The platform of a delta robot hangs from six rods on ball joints. This part is the ball on the platform's side.

- Seat: a flat side face of a 13 mm thick plate of aluminium 6061-T6, tapped M8, 16 mm deep. The plate's edges are chamfered by 1 mm, which leaves the flat 11 mm high.
- Ball: 14 mm across, its centre 27.5 mm out from the seat, on the thread's axis.
- The rod's plastic socket covers the far half of the ball and reaches 2.5 mm past its centre toward the seat. Its opening is 14.2 mm, with a 0.5 mm chamfer.
- The socket tilts up to 42 degrees to any side, without touching anything but the ball.
- Load: up to 600 N along the rod, square to the stud, reversing at every cycle.
- The ball runs without grease, in wash water above food.
- It must be tightened with a plain spanner. 900 a year.

The throat behind the ball decides this part. At 42 degrees the socket's rim comes within a few tenths of a millimetre of it, so the neck can be only 6 mm thick. It begins 12.75 mm from the ball's centre, where 600 N bends it with 600 × 12.75/21.2 = 361 MPa, reversing.

That calls for a hard stainless steel, which the bare ball needs as well. I turn the stud in 420, harden it to 48 HRC, where it yields at 1250 MPa, grind it and passivate it. Under a reversing load its fatigue strength counts, about 600 MPa in air. That is 1.7 times the neck's stress, but wash water can take away a third to a half of the strength, and the 300 to 400 MPa that remain are too little for the neck as drawn. Its cone must run on to 8 mm from the ball's centre, where the socket, tilted by 42 degrees, still passes 5.1 mm from the stud's axis. The neck then bears 600 × 8/21.2 = 226 MPa, three quarters of the strength at worst. A fatigue test in wash water has yet to confirm this.

From the neck it widens in a cone to a 10 mm collar, since the moment grows toward the seat. A hexagon 12 mm across flats and 3.5 mm high takes the spanner, and its underside is the seat. It overhangs the plate's flat a little above and below, and bears on 67 mm². Tightened to 15 Nm, about 9.4 kN, it presses the plate with 140 MPa, and 600 N in the rod adds 600 × 27.5/147 = 112 MPa at the edge. The sum of 252 stays under the 276 MPa at which the plate yields; 20 Nm would bring it to 298, which is too much. The M8 end is 14 mm long. A rounded relief of 6.2 mm behind the thread lets the hexagon seat fully and avoids a sharp root.

The part in CadQuery (millimetres):

```python
"""Ball stud."""

import math
import cadquery as cq

PAIR = 125
TIP_HALF = 35
BALL_D, STUD_NECK, STUD_COLLAR, STUD_AF, STUD_HEX_H, STUD_THREAD_L = 14, 6, 10, 12, 3.5, 14
STUD_L = PAIR / 2 - TIP_HALF
RELIEF_D, RELIEF_L, RELIEF_R = 6.2, 2.5, 1  # behind an M8 thread


def polar(r, angle):
    return r * math.cos(math.radians(angle)), r * math.sin(math.radians(angle))


def stud_profile():
    """Radius and z from the collar over the waist to where the ball begins."""
    ball = polar(BALL_D / 2, -58)
    return [(STUD_COLLAR / 2, STUD_HEX_H + 3), (STUD_NECK / 2, STUD_L / 2 + 1),
            (STUD_NECK / 2, STUD_L - BALL_D / 2 - 1), (ball[0], STUD_L + ball[1])]


r, waist, low = BALL_D / 2, stud_profile(), -STUD_THREAD_L
thread = [(0, low), (3, low), (4, low + 1), (4, 0)]

body = (
    cq.Workplane("XZ")
    .polyline([*thread, (STUD_COLLAR / 2, 0), *waist])
    .threePointArc((r, STUD_L), (0, STUD_L + r))
    .close()
    .revolve(360, (0, 0, 0), (0, 1, 0))
)

relief = (
    cq.Workplane("XZ")
    .sketch()
    .push([((RELIEF_D + STUD_AF) / 2, -RELIEF_L / 2)])
    .rect(STUD_AF, RELIEF_L)
    .reset()
    .vertices()
    .fillet(RELIEF_R)
    .finalize()
    .revolve(360, (0, 0, 0), (0, 1, 0))
)

hexagon = cq.Workplane("XY").polygon(6, STUD_AF / math.cos(math.radians(30))).extrude(STUD_HEX_H)

result = body.cut(relief).union(hexagon)
```
